Hip and knee joints of a toy walking robot: each joins two plastic beams that lie face to face and must swing freely on each other, once back and forth per crank turn at 81 rpm.

What the pin meets:
- Two ABS beams, each 7.8 mm thick, in planes 8 mm apart.
- A 4.9 mm hole through each, with a recess 6 mm across and 0.8 mm deep at both faces.
- Neighbouring parts that leave 16.1 mm of free length, centred on the joint.

What it must do:
- Carry 26 N across the joint when a leg is jammed.
- Stay in place while walking, yet go in and come out by a child's fingers, repeatedly.
- Run without grease, indoors.

Quantity: 320,000 a year.

The pin must be a bearing and a spring clip at once, so acetal suits: it slides dry on ABS and recovers after bending. It is moulded in a split cavity, with a core pin from each end forming the bore.

It is 15.8 mm long and the same at both ends. The journals are 4.7 mm across, 0.2 mm under the hole, so both beams turn. A 5.8 mm collar in the middle fills the two facing recesses and locates the pin lengthwise.

Near each tip a 5.2 mm lip springs out into the far recess. A slit 1 mm wide and 6.5 mm long lets the two halves close, and the 3.1 mm bore thins them to 0.8 mm. The lip slopes on both sides, so a pull closes it again. I estimate 10 to 25 N to insert and 15 to 35 N to remove, to be tested.

At the collar the slits have ended: 26 N over the tube's 9.8 mm² is under 3 MPa of shear.

CAD program (build123d, mm):

```python
"""Free pin."""

import math
from build123d import *

PITCH = 8
PLAY = 0.2  # every element is this much under the grid
HOLE_D = 4.9
RECESS_H = 0.8
SHAFT_D = 4.7
PIN_BORE = 3.1
COLLAR_D = 5.8
LIP_D = 5.2
LIP_H = 0.5  # from the lip's crest to the pin's tip, a lead-in of 27 degrees
LIP_RELEASE = 35  # the slope of the lip's back, which closes the slit when the pin is pulled
SLIT_W = 1
SLIT_L = 6.5
END_PLAY = 0.1


def span(modules):
    return modules * PITCH - PLAY


def pin_end(length, diameter):
    """From the middle of the collar along +z: a hollow journal with a lip for the far recess of a hole, sloped on both sides."""
    crest = length - LIP_H
    foot = crest - (LIP_D - diameter) / 2 / math.tan(math.radians(LIP_RELEASE))
    with BuildPart() as part:
        with BuildSketch(Plane.XZ):
            Polygon((PIN_BORE / 2, 0), (COLLAR_D / 2, 0), (COLLAR_D / 2, RECESS_H), (diameter / 2, RECESS_H), (diameter / 2, foot), (LIP_D / 2, crest), (SHAFT_D / 2, length), (PIN_BORE / 2, length), align=None)
        revolve(axis=Axis.Z)
        with BuildSketch(Plane.XY.offset(foot - END_PLAY)):  # the lip is oval, so that it passes the hole when the slit closes
            Circle(COLLAR_D)
            SlotOverall(LIP_D + END_PLAY, HOLE_D - END_PLAY, mode=Mode.SUBTRACT)
        extrude(amount=length, mode=Mode.SUBTRACT)
    return part.part


def slit(z, length=SLIT_L):
    """The slit in a pin's end at that height. Each half bends 0.15 mm, which strains it 1.2%: a pin goes in with 10 to 25 N and comes out with 15 to 35."""
    with BuildPart() as tool:
        with BuildSketch(Plane.XZ), Locations((0, z)):
            SlotOverall(2 * length, SLIT_W, rotation=90)
        extrude(amount=COLLAR_D, both=True)
    return tool.part


diameter = SHAFT_D
short = span(2) / 2
slit_length = SLIT_L

with BuildPart() as part:
    add(pin_end(span(2) / 2, diameter))
    add(pin_end(short, diameter), rotation=(180, 0, 0))
    add([slit(span(2) / 2, slit_length), slit(-short, slit_length)], mode=Mode.SUBTRACT)

result = part.part
```
